- The dark front trim of a mower, with the slot that guides a charging dock's head.
- Datum: centreline, ground, and the shell's foremost line. The shell's front has a radius of 360 mm for 22° to each side of the middle, then 260 mm for 28° and 80 mm for 39°; it leans back by 0.7°.
- Bed in the shell: 1.3 mm deep, 91 to 161 mm high in the middle, running round both corners to 153 mm behind the nose.
- Opening in the shell: 214 mm wide, 97 to 156 mm high.
- Slots through the 3.8 mm wall, 12.8 x 2.2 mm, at heights of about 94 mm (middle), 88 mm (98 mm out) and 103 mm (200 mm out).
- Dock head: 125 x 22 mm with round ends, centred 133 mm high; it may arrive 8 mm off sideways, 3 mm in height.
- Fixed contacts stand 51 mm behind the nose. The shell moves 15 mm toward them in a collision.
- Push on an obstacle: 260 N.
- Sun, scratches; 40,000 a year.

The dock's head sets the slot. It narrows by 7° a side, from about 152 x 36 mm to 145 x 29 mm, so a head 8 mm off sideways and 3 mm off in height still enters. The tunnel ends 33 mm behind the nose. In a collision it comes to 48 mm, still 3 mm short of the contacts.

The skin is 2.2 mm thick: 1.3 mm lies in the bed and 0.9 mm stands proud, so the trim takes the scratches. A push goes from the skin into the bed round the opening, and not into the fastenings. A shallow scoop surrounds the slot, with a backing of about 2.5 mm that fills the opening. The scoop's lower edge lies at 99.1 mm in the middle below the slot, which makes the step from the skin down to the scoop's floor about 2.2 mm thick there. With the edge 1.5 mm lower, the step would be only about 0.75 mm thick, too thin to fill well or to carry a push on that floor.

Five plain pegs, 12 x 1.4 mm at the foot, pass through the slots with about 0.4 mm of room all round. They stand 4 mm out behind the wall and are heat-staked over the slots' edges, without screws. Behind the wall each is about 1.25 mm thick, so it gives 12 x 1.25 x 4 = 60 mm³, enough for a head of about 14 x 4 x 1 mm over the slot of 12.8 x 2.2 mm. The trim then comes off only when the heads are cut away. Snap hooks would be too short here: 1.4 mm thick and about 3 mm long up to a catch of 0.5 mm, each would strain its root by 1.5 x 1.4 x 0.5 / 3² = 12%, and ASA bears about 2%. ASA dyed through hides scratches and stands sunlight. The mould opens toward the nose, and the plain pegs need no slides.

The model, in build123d:

```python
"""Nose fascia. The nose points to -y; the origin lies on the ground under the rear axle, 527 mm behind the shell's foremost line. The skirt is the shell's upright outer wall."""

import functools
import math
from build123d import *

DRAFT = 1
SKIRT_Z = 68
SKIRT_DRAFT = 0.7
SKIRT_WALL = 3.8
NOSE_Y, NOSE_R, NOSE_ANGLE = -527, 360, 22
SKIRT = [(260, 28), (80, 38.8), 156, (78, 59.2), 98]  # on from the nose: arcs (radius, angle) and straights
FASCIA = [(76, 91, 4), (88, 81, 5), (226, 81, 60), (266, 86), (266, 141), (236, 126, 60), (160, 124, 50), (130, 138, 30), (111, 157, 3), (60, 161, 200)]  # x, z
FASCIA_END = [(-570, 60), (-418, 60), (-398, 86, 15), (-384, 122, 4), (-374, 128), (-374, 180), (-570, 180)]  # y, z
FASCIA_IN, FASCIA_OUT = 1.3, -0.9  # its faces, measured inward from the skirt
DOCK_Z, DOCK_SIZE, DOCK_END = 133, (152, 36), -494
SCOOP, SCOOP_DEPTH = [(100, 100.5, 20), (109, 178)], 4.5  # x, z, before the inset and slope that bring its lower edge to 99.1 in the middle; this leaves a step of 2.2 mm above the opening's edge
NOSE_OPENING = (107, 97, 156)  # half width, lower and upper edge
PEGS, PEG_WIDE = [(0, 93.9), (98, 88.3), (-98, 88.3), (200, 103.3), (-200, 103.3)], 12  # x, z: the middles of the shell's slots
CUT = Mode.SUBTRACT
KEEP = Mode.INTERSECT
FRONT = Plane.XZ  # u = x, v = z, its normal points to the nose
SIDE = Plane.YZ  # u = y, v = z, its normal points to the left flank


def tan(degrees):
    return math.tan(math.radians(degrees))


def polar(radius, degrees):
    return radius * math.cos(math.radians(degrees)), radius * math.sin(math.radians(degrees))


def both(half):
    """Points on one side, and their mirror images across u = 0."""
    return [*half, *[(-p[0], *p[1:]) for p in half[::-1] if p[0]]]


def rect(u0, u1, v0, v1, r=0):
    return [(u0, v0, r), (u1, v0, r), (u1, v1, r), (u0, v1, r)]


def outline(points, z=0, inset=0, on=Plane.XY):
    """A sketch through corners (u, v) or (u, v, radius), z above its plane, with every side moved in by inset."""
    corners = [Vector(p[0], p[1], z) for p in points]
    turn = math.copysign(1, sum(a.cross(b).Z for a, b in zip(corners, corners[1:] + corners[:1])))
    edges, ends = [], []
    for k, p in enumerate(corners):
        a, b = (p - corners[k - 1]).normalized(), (corners[(k + 1) % len(corners)] - p).normalized()
        left = Vector(-a.Y - b.Y, a.X + b.X) / (1 + a.dot(b))
        p, hand = p + left * inset * turn, math.copysign(1, a.cross(b).Z)
        r = max(points[k][2] - inset * hand * turn, 0.3) if len(points[k]) > 2 and points[k][2] else 0
        run = r * abs(a.cross(b).Z) / (1 + a.dot(b))
        ends.append((p - a * run, p + (left - left.normalized()) * r * hand if r else None, p + b * run))
    for (start, middle, end), after in zip(ends, ends[1:] + ends[:1]):
        if middle is not None:
            edges.append(Edge.make_three_point_arc(start, middle, end))
        if (after[0] - end).length > 1e-6:
            edges.append(Edge.make_line(end, after[0]))
    return on * Face(Wire(edges))


def tapered(points, z0, z1, draft=DRAFT, inset=0, on=Plane.XY):
    """Two sketches to loft: the outline at z0, and drawn in by the draft at z1."""
    return [outline(points, z0, inset, on), outline(points, z1, inset + abs(z1 - z0) * tan(draft), on)]


def lofted(sketches, ruled=True):
    return Solid.make_loft([s.outer_wire() for s in sketches], ruled)


def profile(points):
    """A sketch of (radius, z) to revolve about the z axis."""
    return outline(points, on=Plane.XZ)


def turned(points, at=(0, 0, 0)):
    return Pos(*at) * Solid.revolve(profile(points), 360, Axis.Z)


def stadium(long, wide, u=0, v=0):
    return rect(u - long / 2, u + long / 2, v - wide / 2, v + wide / 2, wide / 2 - 0.2)


def skirt_sketch(z, inset):
    centre, heading = Vector(0, NOSE_Y + NOSE_R, z), NOSE_ANGLE
    spot = lambda radius, angle: centre + Vector(polar(radius - inset, angle - 90))
    at = spot(NOSE_R, heading)
    nose, edges = Edge.make_three_point_arc(spot(NOSE_R, -heading), spot(NOSE_R, 0), at), []
    for step in SKIRT:
        if isinstance(step, tuple):
            centre = at + Vector(polar(step[0] - inset, heading + 90))
            edges.append(Edge.make_three_point_arc(at, spot(step[0], heading + step[1] / 2), spot(step[0], heading + step[1])))
            heading += step[1]
        else:
            edges.append(Edge.make_line(at, at + Vector(polar(step, heading))))
        at = edges[-1].position_at(1)
    end = Vector(at.X, -46, z)
    edges.append(Edge.make_line(at, end))
    return Face(Wire([nose, *edges, Edge.make_line(end, (-end.X, end.Y, z)), *[e.mirror(Plane.YZ) for e in edges[::-1]]]))


@functools.cache
def skirt(inset, z0=SKIRT_Z, z1=320):
    """All that lies inside the skirt, moved in by inset at its lower edge."""
    return lofted([skirt_sketch(z, inset + (z - SKIRT_Z) * tan(SKIRT_DRAFT)) for z in (z0, z1)])


def nose_y(x, z, inset):
    """Where the skirt, moved in by inset, lies at x and z."""
    return min(at.Y for at, _ in skirt(inset).find_intersection_points(Axis((x, -600, z), (0, 1, 0))))


@functools.cache
def fascia_zone(gap=0):
    """Where the fascia lies, seen from ahead and from the side."""
    with BuildPart() as zone:
        loft(tapered(both(FASCIA), 350, 560, -0.6, 1.4 - gap, FRONT), ruled=True)
        extrude(outline(FASCIA_END, 0, -gap, SIDE), 300, both=True, mode=KEEP)
    return zone.part


def peg(x, z):
    """It stands 4 mm out behind the skirt's inner face, to be heat-staked over the slot's edges."""
    points = [(-4, 0.7), (4, 0.6), (4, -0.6), (-4, -0.7)]  # behind that face, above the peg's middle
    sides = (x - PEG_WIDE / 2, x + PEG_WIDE / 2)
    return lofted([outline([(nose_y(side, z, SKIRT_WALL) + u, z + v) for u, v in points], side, on=SIDE) for side in sides])


def nose_cone(inset_low, inset_high):
    """What lies behind a face that follows the nose, inset under it at the scoop's lower and upper end."""
    return turned([(0, 90), (NOSE_R - inset_low, 90), (NOSE_R - inset_high, 180), (0, 180)], (0, NOSE_Y + NOSE_R, 0))


def make_nose_fascia():
    half, low, high = NOSE_OPENING
    floor = (FASCIA_OUT + SCOOP_DEPTH + 1, FASCIA_OUT - 0.4)
    dock = stadium(*DOCK_SIZE, 0, DOCK_Z)
    with BuildPart() as scoop:
        loft(tapered(both(SCOOP), 500, 535, -8, 2.5, FRONT), ruled=True)
        add(nose_cone(*floor), mode=CUT)
    with BuildPart() as backing:
        loft(tapered(rect(-half, half, low, high, 16), 530, 495, inset=0.1, on=FRONT), ruled=True)
        add(skirt(0.2), mode=KEEP)
        add(nose_cone(floor[0] + 2.3, floor[1] + 2.8), mode=CUT)
    with BuildPart() as tunnel:
        loft(tapered(dock, 528, -DOCK_END, 7, -3.2, FRONT), ruled=True)
        add(nose_cone(floor[0] + 1, floor[1] + 1), mode=KEEP)
    with BuildPart() as fascia:
        add(skirt(FASCIA_OUT, z1=190))
        add(skirt(FASCIA_IN), mode=CUT)
        add(fascia_zone(), mode=KEEP)
        add([backing.part, tunnel.part])
        add([peg(x, z) for x, z in PEGS])
        add(scoop.part, mode=CUT)
        loft(tapered(dock, 535, -DOCK_END - 1, 7, -1.8, FRONT), ruled=True, mode=CUT)
    return fascia.part


result = make_nose_fascia()
```
